- Long edge member of the floor frame under a cinema motion platform. The frame lies flat on a concrete floor.
- The frame measures 2,260 x 1,330 mm outside. At each end this member meets an end member 80 mm wide and 60 mm high at a right-angled corner, flush outside and on top.
- Measured from its middle, its inner face takes cross members 120 mm wide at 0 and ±459 mm, and others 60 mm wide at ±245 mm. All are 60 mm high. The inner faces of the two long members are 1,210 mm apart. Tabs for the floor anchors, 70 mm long, join the same face, at ±337 mm on one side of the frame and at 337 and 780 mm to opposite sides of the middle on the other.
- Worst load: the platform, up to 900 kg, is lifted at both ends. This member carries half of it, 4.4 kN, spread along its length.
- Indoors, with fine water spray.
- 240 a year.

Lifting sets the section. With 4.4 kN spread over 2.18 m the bending moment is 4.4 × 2.18 / 8 = 1.2 kN·m. A 60 × 60 × 4 box tube has a section modulus of about 15,000 mm³, so the stress is 80 MPa, a third of what S235 yields at. The tube's height matches the neighbours, and its 60 mm width leaves the 1,210 mm between the long members.

The ends are mitred, so the corner closes both tubes without caps and keeps spray out once it is welded. Since the end member is 80 mm wide and this one 60, the cut is not at 45 degrees: it lies 53.1 degrees from square. The tube is 2,260 mm long outside and 2,100 inside. Sawing is all it needs. The cross members butt against its plain inner face, so there are no holes or notches, and one piece serves left and right.

CAD program (build123d, mm):

```python
"""Base side."""

import math
from collections import namedtuple
from build123d import *

Tube = namedtuple("Tube", "w h wall")
SPOT_DEPTH = 1
MOUTH_CHAMFER = 0.3
DRILL_POINT = 0.3  # height of a 118 degree point, in diameters
BASE_L = 2260
END_TUBE = Tube(80, 60, 4)
SIDE_TUBE = Tube(60, 60, 4)


def sin(angle):
    return math.sin(math.radians(angle))


def cos(angle):
    return math.cos(math.radians(angle))


def tan(angle):
    return math.tan(math.radians(angle))


def outline(points, plane=Plane.XY):
    with BuildSketch(plane) as sketch:
        Polygon(*points, align=None)
    return sketch.sketch


def drill(holes):
    for hole in holes:
        r, mouth = hole.d / 2, hole.thread.d / 2 if hole.thread else hole.d / 2
        steps = [(mouth, hole.tapped), (r, hole.tapped)] if hole.thread else []
        face = [(0, -2 * SPOT_DEPTH), (hole.spot / 2, -2 * SPOT_DEPTH), (hole.spot / 2, 0), (mouth + MOUTH_CHAMFER, 0), (mouth, MOUTH_CHAMFER)]
        section = outline([*(face if hole.spot else [(0, -1), (mouth, -1)]), *steps, (r, hole.depth), (0, hole.depth + DRILL_POINT * hole.d)], Plane.XZ)
        revolve(Plane(hole.at, z_dir=hole.along).location * section, Axis(hole.at, hole.along), mode=Mode.SUBTRACT)


END_MITRE = math.degrees(math.atan2(SIDE_TUBE.w, END_TUBE.w))
tube = SIDE_TUBE
length = BASE_L - END_TUBE.w
mitre = 90 - END_MITRE
holes = ()

with BuildPart() as part:
    with BuildSketch(Plane.YZ):
        RectangleRounded(tube.w, tube.h, 2 * tube.wall)
        RectangleRounded(tube.w - 2 * tube.wall, tube.h - 2 * tube.wall, tube.wall, mode=Mode.SUBTRACT)
    extrude(amount=length / 2 + tube.w * tan(mitre), both=True)
    if mitre:
        for s in (-1, 1):
            split(bisect_by=Plane((s * length / 2, 0, 0), z_dir=(s * cos(mitre), sin(mitre), 0)), keep=Keep.BOTTOM)
    drill(holes)

result = part.part
```
